Core of a spring leg that runs from skid to skid under a light aircraft. A 1.2 mm strip goes on each face, over a 0.1 mm film; the finished leg is 10.6 mm thick.
- Origin: middle of the crown, on the finished underside; x sideways, z up.
- Crown: 42 wide, flat to x ±50, M6 bolts upright at x ±40.
- Skids: inner faces at x ±505, upright, when the loaded aircraft stands on them. The feet end at z -265, with M5 bolts 10 and 28 mm above the end; feet 26 wide.
- Load: 120 N a foot standing, 460 N in a hard landing. The strips take the bending; the core takes shear and must stop them buckling.
- Cables are tied along it, and hands hold it.
- As light as possible. 50 a year.

The strips do the bending, so the core can be mostly air. It is 8 mm 7075-T6, laser-cut as a ladder and rolled: a flat crown, an arc of about 600 mm radius over 43°, then a tighter knee of about 80 mm down to the upright foot. That is its shape under the standing aircraft, whose 120 N a foot opens each side by about 4.9°. So the long arcs of core and strips are rolled that much further than drawn: to 47.9°, at a radius of about 540 mm over the same length. The width tapers from 42 to 26 mm, as the bending moment falls towards the skid.

Each side of the leg has five windows between 4 mm rails and rungs. Two rails carry the landing shear at 460/(2 x 4 x 8) = 7 MPa. Buckling of the strips sets the rest: the three wider windows have a rib down the middle, so no strip spans more than about 24 mm unsupported. Window corners have a 4 mm radius.

Crown, knees and feet stay solid for the bolts and the tight bends. Bolt holes are 6.6 and 5.5 mm. The outer edges are broken by 0.25 mm for hands and cables.

The part in build123d (millimetres):

```python
"""Front bow, drawn as it stands under the loaded aircraft; its long arcs are rolled 4.9 degrees further."""

import math
from build123d import *

BOND = 0.1
BOW_LADDER, BOW_STRIP = 8, 1.2  # each bow is a ladder, bonded between two strips
BOW_THICK, BOW_CROWN, BOW_FOOT, BOW_KNEE, BOW_BOLT, FOOT_BOLTS = BOW_LADDER + 2 * (BOW_STRIP + BOND), 42, 26, 80, 40, (10, 28)
BOWS = {  # station, underside of the crown and of the foot, half of the flat crown, (radius, angle) of each arc
    "front": (-495, -215, -480, 50, [(600, 43)]),
    "rear": (262, -185, -586, 50, [(90, 29), (1250, 17)])}
BOW_LAYERS = {"lower strip": (0, BOW_STRIP), "ladder": (BOW_STRIP + BOND, BOW_LADDER), "upper strip": (BOW_THICK - BOW_STRIP, BOW_STRIP)}  # above the underside, thickness
BOW_RAIL, BOW_CORNER = 4, 4  # the width of rails, ribs and rungs, and the windows' corners; the ladder is solid at crown and feet and in the tight bends
BOW_WINDOWS = {"front": (54, 92, 5, 3), "rear": (107, 92, 5, 2)}  # from the crown to the first, pitch, count, how many have a rib down the middle
EDGE_BREAK = 0.25  # on the bows' cut edges, for hands, paint and the leads that are tied along them
TIE_DOWN, TIE_DOWN_HOLE = 62, 10  # an ear on the rear bow, this far down its upper flat
SKID_X = 505
BOW_TAPER = (48, SKID_X - BOW_THICK - 5)  # between these a bow narrows from its crown to its foot
SUB = Mode.SUBTRACT
SIDE, FRONT = Plane.YZ, Plane.XZ


def sin(a):
    return math.sin(math.radians(a))


def cos(a):
    return math.cos(math.radians(a))


def outline(*corners):
    """A face through corners (x, y), or (x, y, radius) where one is rounded."""
    points, path = [Vector(c[0], c[1]) for c in corners], []
    for k, corner in enumerate(corners):
        p = points[k]
        a, b = (points[k - 1] - p).normalized(), (points[(k + 1) % len(points)] - p).normalized()
        if len(corner) > 2 and corner[2]:
            half = math.acos(a.dot(b)) / 2
            run = corner[2] / math.tan(half)
            path.append((p + a * run, p + (a + b).normalized() * corner[2] * (1 / math.sin(half) - 1), p + b * run))
        else:
            path.append((p,))
    edges = []
    for here, after in zip(path, path[1:] + path[:1]):
        edges += [Edge.make_three_point_arc(*here)] if len(here) > 1 else []
        edges += [Edge.make_line(here[-1], after[0])] if (here[-1] - after[0]).length > 1e-5 else []
    return Face(Wire(edges))


def disc(d, x=0, y=0):
    return Face(Wire.make_circle(d / 2, Plane((x, y, 0))))


def prism(face, low, high, plane=Plane.XY):
    return Solid.extrude(plane.offset(low) * face, plane.z_dir * (high - low))


def pad(face, low, high, plane=Plane.XY, mode=Mode.ADD):
    extrude(plane.offset(low) * face, amount=high - low, dir=plane.z_dir, mode=mode)


def keep(face, low, high, plane=Plane.XY):
    pad(face, low, high, plane, Mode.INTERSECT)


def holes(places, d, low, high, plane=Plane.XY, mode=SUB):
    add([prism(disc(d, x, y), low, high, plane) for x, y in places], mode=mode)


def walk(run, lift):
    """The points of each flat (a length) and arc (radius, angle) of a run that curves to the right, this far to its left."""
    at, heading, stretches = Vector(0, lift), 0, []
    for step in run:
        if isinstance(step, tuple):
            radius = step[0] + lift
            centre = at - Vector(sin(heading), cos(heading)) * radius
            stretches.append([centre + Vector(sin(heading + step[1] * k), cos(heading + step[1] * k)) * radius for k in (0, 0.5, 1)])
            heading += step[1]
        else:
            stretches.append([at, at + Vector(cos(heading), -sin(heading)) * step])
        at = stretches[-1][-1]
    return stretches


def bow_run(which):
    """Half of a bow from its crown: lengths of flat and (radius, angle) of the underside, in turn."""
    _, crown, foot, flat, arcs = BOWS[which]
    run = [flat]
    for arc in arcs + [(BOW_KNEE, 90 - sum(angle for _, angle in arcs))]:
        run += [arc, BOW_THICK + 2]
    run[2] += (SKID_X - BOW_THICK - walk(run, 0)[-1][-1].X) / cos(arcs[0][1])
    run[-1] += crown - foot + walk(run, 0)[-1][-1].Y
    return run


def bow_width(x):
    start, end = BOW_TAPER
    return BOW_CROWN + (BOW_FOOT - BOW_CROWN) * min(max(x - start, 0) / (end - start), 1)


def tie_down():
    """The ear and its hole, with x along the bow."""
    edge = bow_width(walk(bow_run("rear"), 0)[2][0].X + TIE_DOWN) / 2
    return outline((-21, edge - 2), (21, edge - 2), (9, edge + 20, 9), (-9, edge + 20, 9)), disc(TIE_DOWN_HOLE, 0, edge + 8)


def bow_station(which, reach):
    """The point this far from the crown along the middle of a bow's thickness, and the normal there."""
    run = []
    for step in bow_run(which):
        length = math.radians(step[1]) * (step[0] + BOW_THICK / 2) if isinstance(step, tuple) else step
        if reach > 0:
            part = min(reach / length, 1)
            run.append((step[0], step[1] * part) if isinstance(step, tuple) else step * part)
        reach -= length
    at, above = (walk(run, BOW_THICK / 2 + lift)[-1][-1] for lift in (0, 1))
    return at, above - at


def bow_windows(which):
    """The ladder's windows on one side of the crown, each by its two ends: (distance from the crown, one edge, the other edge)."""
    first, pitch, count, ribbed = BOW_WINDOWS[which]
    windows = []
    for k in range(count):
        ends = [(reach, bow_width(bow_station(which, reach)[0].X) / 2 - BOW_RAIL) for reach in (first + k * pitch, first + (k + 1) * pitch - BOW_RAIL)]
        windows += [[(reach, side * BOW_RAIL / 2, side * half) for reach, half in ends] for side in (1, -1)] if k < ribbed else [[(reach, -half, half) for reach, half in ends]]
    return windows


def window_room(which, ends):
    """What one window takes out of the rolled ladder; its ends stand square to the bow."""
    (a, up_a), (b, up_b) = (bow_station(which, reach) for reach, *_ in ends)
    plan = [(a.X + k * (b.X - a.X), ends[0][edge] + k * (ends[1][edge] - ends[0][edge])) for edge, way in ((1, 1), (2, -1)) for k in (-1, 2)[::way]]
    with BuildPart() as room:
        pad(outline(*[tuple(p)[:2] for p in (a - up_a * 20, b - up_b * 20, b + up_b * 20, a + up_a * 20)]), -BOW_CROWN, BOW_CROWN, FRONT)
        keep(outline(*plan), -500, 50)
        fillet([e for e in room.edges() if abs((e % 0).Y) < 0.1 and abs(e.length - 40) < 1], BOW_CORNER)
    return room.part


def is_square(edge, solid):
    """Whether the two faces at this edge stand about square to each other."""
    normals = [face.normal_at(edge @ 0.5) for face in solid.faces() if edge in face.edges()]
    return abs(normals[0].dot(normals[-1])) < 0.1


which = "front"
layer = "ladder"

lift, thick = BOW_LAYERS[layer]
under, over = (walk(bow_run(which), lift + z) for z in (0, thick))
edges = [Edge.make_three_point_arc(*p) if len(p) == 3 else Edge.make_line(*p) for p in under + over]
edges += [Edge.make_line(under[k][k], over[k][k]) for k in (0, -1)]
stations = (0, *BOW_TAPER, SKID_X + 1)
windows = [window_room(which, ends) for ends in bow_windows(which)] if layer == "ladder" else []
with BuildPart() as part:
    pad(Face(Wire(edges)), -BOW_CROWN / 2, BOW_CROWN / 2, FRONT)
    keep(outline(*[(x, bow_width(x) / 2) for x in stations], *[(x, -bow_width(x) / 2) for x in stations[::-1]]), -500, 50)
    if (which, layer) == ("rear", "ladder"):
        slope = Plane(Pos(under[2][0].X, 0, under[2][0].Y) * Rot(0, BOWS[which][4][0][1], 0) * Pos(TIE_DOWN, 0, 0))
        for face, mode in zip(tie_down(), (Mode.ADD, SUB)):
            pad(face, 0, thick, slope, mode)
    chamfer([e for e in part.edges() if e.center().X > 1 and is_square(e, part.part)], EDGE_BREAK)
    if windows:
        add(windows, mode=SUB)
    holes([(BOW_BOLT, 0)], 6.6, -1, BOW_THICK + 1)
    holes([(0, under[-1][-1].Y + z) for z in FOOT_BOLTS], 5.5, SKID_X - BOW_THICK - 1, SKID_X + 1, SIDE)
    mirror(about=Plane.YZ)

result = part.part
```
